A worm turns this gear, which swings the arm of a hand-cranked window operator through 115° at 26:1. Take the pivot axis as z and the gear's mid-thickness as z = 0: the worm's axis crosses x = −23.8 mm there and runs toward −y, rising 35° toward +z. The worm is single-start and right-hand, with a normal module of 1.25, a 25° pressure angle, a 10.7 mm pitch diameter and a 6.7° lead angle. The gear turns on a 6.94 mm pin and lies on a steel arm that has three 4 mm rivet holes on a 9 mm radius, at −45°, 75° and 195° from x. Guides leave 4.3 mm of height above the arm. A jammed window puts 30 N·m through the gear; it runs greased in damp air, and 50,000 are needed each year.

One tooth passes per worm turn, so 26:1 means 26 teeth. Their slant is the worm's 35° slope less its 6.7° lead angle: 28.3°, left-hand. That gives a pitch radius of 18.45 mm, which with the worm's 5.35 mm makes the 23.8 mm between axes.

The rim is toothed all round, though 115° would do, because a hob cuts a whole wheel. The blank is 4 mm strip, which leaves 0.3 mm of play under the guides.

Jammed, the teeth carry 30,000 / 18.45 = 1,630 N while the worm slides across them. So the gear is 16MnCr5, case-hardened after hobbing. Root stress is then estimated at 1,350 MPa, which needs a test.

The 7 mm bore is ground after hardening and runs with 0.06 mm of play. The rivet holes are countersunk on the upper face, so the heads stay below the guides.

The model, in FreeCAD:

```python
"""Gear. z = 0 at mid-thickness, where a gap faces -x."""

from math import acos, asin, atan, cos, degrees, pi, radians, sin, tan

import FreeCAD as App
import Part
from FreeCAD import Vector

PIVOT_D = 7
GEAR_T = 4
NECK_ANGLE = 45
GEAR_RIVET_D = 4
GEAR_RIVET_SINK_D = 6.4
GEAR_RIVETS = [(9 * cos(radians(NECK_ANGLE - 90 + a)), 9 * sin(radians(NECK_ANGLE - 90 + a))) for a in (0, 120, 240)]
MODULE, TEETH, PRESSURE = 1.25, 26, 25
TILT = 35  # of the worm, above the arm's plane
WORM_PITCH_D = 10.7
LEAD_ANGLE = degrees(asin(MODULE / WORM_PITCH_D))
HELIX = LEAD_ANGLE - TILT
PITCH_R = MODULE * TEETH / cos(radians(HELIX)) / 2
TIP_R = PITCH_R + MODULE


def gap_flanks(module, teeth, pressure, depth, extra=0, helix=0):
    """Three points on each involute flank of a tooth gap about +x, square to the axis, from depth (in modules) outward."""
    slant = cos(radians(helix))
    pitch_r, angle = module * teeth / 2 / slant, atan(tan(radians(pressure)) / slant)
    points = []
    for height in (-depth, 0, 1.4):
        r = pitch_r + height * module
        roll = acos(min(pitch_r * cos(angle) / r, 1))
        half = (pi / teeth + extra / pitch_r) / 2 + (tan(roll) - roll) - (tan(angle) - angle)
        points.append(Vector(r * cos(half), r * sin(half), 0))
    return points, [Vector(p.x, -p.y, 0) for p in points]


twist = degrees(GEAR_T * tan(radians(HELIX)) / PITCH_R)
left, right = gap_flanks(MODULE, TEETH, PRESSURE, 1, helix=HELIX)
right_flank = Part.Arc(right[0], right[1], right[2]).toShape()
left_flank = Part.Arc(left[2], left[1], left[0]).toShape()

# the root is an arc tangent to both flanks
inward = left_flank.tangentAt(left_flank.LastParameter)
root = Vector(left[0].x + left[0].y * inward.x / (1 - inward.y), 0, 0)
gap = Part.Face(
    Part.Wire(
        [
            right_flank,
            Part.makeLine(right[2], left[2]),
            left_flank,
            Part.Arc(left[0], root, right[0]).toShape(),
        ]
    )
)
gaps = [gap.rotated(Vector(0, 0, 0), Vector(0, 0, 1), 180 - twist / 2 + i * 360 / TEETH) for i in range(TEETH)]
wheel = Part.Face(Part.Wire(Part.makeCircle(TIP_R))).cut(gaps).Faces[0]

# sweep up the axis, turning with a helix
spine = Part.Wire(Part.makeLine(Vector(0, 0, 0), Vector(0, 0, GEAR_T)))
guide = Part.makeHelix(GEAR_T * 360 / abs(twist), GEAR_T, 1, 0, twist < 0)
sweep = Part.BRepOffsetAPI.MakePipeShell(spine)
sweep.setAuxiliarySpine(guide, True, 0)
sweep.add(wheel.OuterWire)
sweep.build()
sweep.makeSolid()
gear = sweep.shape().translated(Vector(0, 0, -GEAR_T / 2))

holes = [Part.makeCylinder(PIVOT_D / 2, GEAR_T, Vector(0, 0, -GEAR_T / 2))]
for x, y in GEAR_RIVETS:
    holes.append(Part.makeCylinder(GEAR_RIVET_D / 2, GEAR_T, Vector(x, y, -GEAR_T / 2)))
    sink = GEAR_RIVET_SINK_D / 2  # radius and depth of the 90 degree countersink
    holes.append(Part.makeCone(0, sink, sink, Vector(x, y, GEAR_T / 2 - sink)))
gear = gear.cut(holes)

result = gear
Part.show(result)
```
